- Large wheel of a 12:1 belt stage in a sealed outdoor drive. The small pulley has 15 teeth.
- Belt: AT3 profile (3 mm pitch), 16 mm wide, pull up to 155 N. The small pulley's flanges guide it.
- Distances along the shaft are from the face of the bearing's inner ring, against which the wheel is clamped.
- Belt centre at 14 mm.
- Shaft: 12 mm, ending at 16.7 mm, with a 4 x 4 x 14 key and an M5 thread in its end for a screw and an 18 mm washer.
- Four screw heads, 7 mm across on radius 24.5, reach out to 4 mm.
- A cast wall stands at 26.8 mm at the nearest; keep 3 mm from it, screw head included.
- Torque: 13.3 N m with the motor stalled. It turns slowly, at 2.3 rpm or so.
- 400 a year.

Twelve times 15 gives 180 teeth, and so a tip diameter of 171.5 mm. At that size the weight matters more than wear at 2 rpm, so the wheel is 6061-T6: a turned blank with hobbed AT grooves.

- The rim is 18 mm wide, from 5 to 23 mm, so a 16 mm belt has 1 mm on each side. It clears the screw heads by 1 mm and the wall by 3.8 mm.
- The hub is 17 mm across where it meets the inner ring, and 30 mm behind that, inside the circle of screw heads.
- The bore is 17 mm long, 0.3 mm more than the shaft, so the end washer clamps the wheel.
- The outer face is recessed by 6 mm, which keeps washer and screw head within the rim's width.
- Six 42 mm windows lighten the 12 mm web and leave 9 mm spokes.
- The key is the tight spot. It stands 1.5 mm out of the shaft: 13.3/0.006 = 2,220 N on 10 × 1.5 mm is 148 MPa at stall, below the alloy's yield of about 275 MPa.

The model, in CadQuery:

```python
"""Zenith first wheel. The face of the bearing's inner ring lies at z = -12, and distances along the shaft run from there toward -Z."""

import math
import cadquery as cq

PLATE_T = 12
AT3 = (3, 0.2, 1.1, 1.5, 0.8)
FLANK = 25
ZEN_FIRST_TEETH = 180
FIRST_DEPTH = -17
FIRST_W = 18
FIRST_SEAT = 12
FIRST_HUB = 17
KEYS = {12: (4, 4, 2.5, 1.8), 25: (8, 7, 4, 3.3), 40: (12, 8, 5, 3.3)}  # DIN 6885 by shaft: width, height, depth in the shaft and in the hub
FIRST_END = -PLATE_T - FIRST_HUB


def tip_r(teeth, belt):
    return teeth * belt[0] / math.tau - belt[1]


def tooth_root(belt):
    return belt[3] + 2 * belt[2] * math.tan(math.radians(FLANK))


def toothed(teeth, belt, z0, z1):
    """The grooves in the rim of a belt wheel: the belt's teeth fill the grooves, and bear on their floors."""
    tip = tip_r(teeth, belt)
    y0, y1 = belt[3] / 2, tooth_root(belt) / 2
    x0, x1 = math.sqrt((tip - belt[2]) ** 2 - y0**2), math.sqrt(tip**2 - y1**2)
    # the flanks run on a little past the rim
    x2, y2 = x0 + 1.25 * (x1 - x0), y0 + 1.25 * (y1 - y0)
    groove = (
        cq.Workplane("XY", origin=(0, 0, z0))
        .polyline([(x0, -y0), (x2, -y2), (x2, y2), (x0, y0)])
        .close()
        .extrude(z1 - z0)
        .val()
    )
    return cq.Workplane("XY").polarArray(0, 0, 360, teeth).eachpoint(lambda loc: groove.moved(loc))


z0 = FIRST_DEPTH - FIRST_W
z1 = FIRST_DEPTH
edge = 0.3
rim = tip_r(ZEN_FIRST_TEETH, AT3)
recess = (round(2 * rim) - 14) / 2
bore = FIRST_SEAT / 2

# The half section, revolved about Z
wheel = (
    cq.Workplane("XZ")
    .polyline(
        [
            (rim - edge, z0),
            (rim, z0 + edge),
            (rim, z1 - edge),
            (rim - edge, z1),
            (15, z1),
            (15, -PLATE_T - 1.5 - edge),
            (15 - edge, -PLATE_T - 1.5),
            (8.5, -PLATE_T - 1.5),
            (8.5, -PLATE_T - edge),
            (8.5 - edge, -PLATE_T),
            (bore + edge, -PLATE_T),
            (bore, -PLATE_T - edge),
            (bore, FIRST_END + edge),
            (bore + edge, FIRST_END),
            (recess, FIRST_END),
            (recess, z0 + edge),
            (recess + edge, z0),
        ]
    )
    .close()
    .revolve(360, (0, 0), (0, 1))
)

# The keyway of the hub, toward +X
width, _, _, deep = KEYS[FIRST_SEAT]
reach = bore + deep
keyway = (
    cq.Workplane("XY", origin=(0, 0, z0))
    .center(reach / 2, 0)
    .rect(reach, width)
    .extrude(60, both=True)
)

holes = (
    cq.Workplane("XY", origin=(0, 0, FIRST_END))
    .polarArray(51, 0, 360, 6)
    .circle(42 / 2)
    .extrude(FIRST_DEPTH - FIRST_END)
)

result = wheel.cut(keyway).cut(holes).cut(toothed(ZEN_FIRST_TEETH, AT3, z0, z1))
```
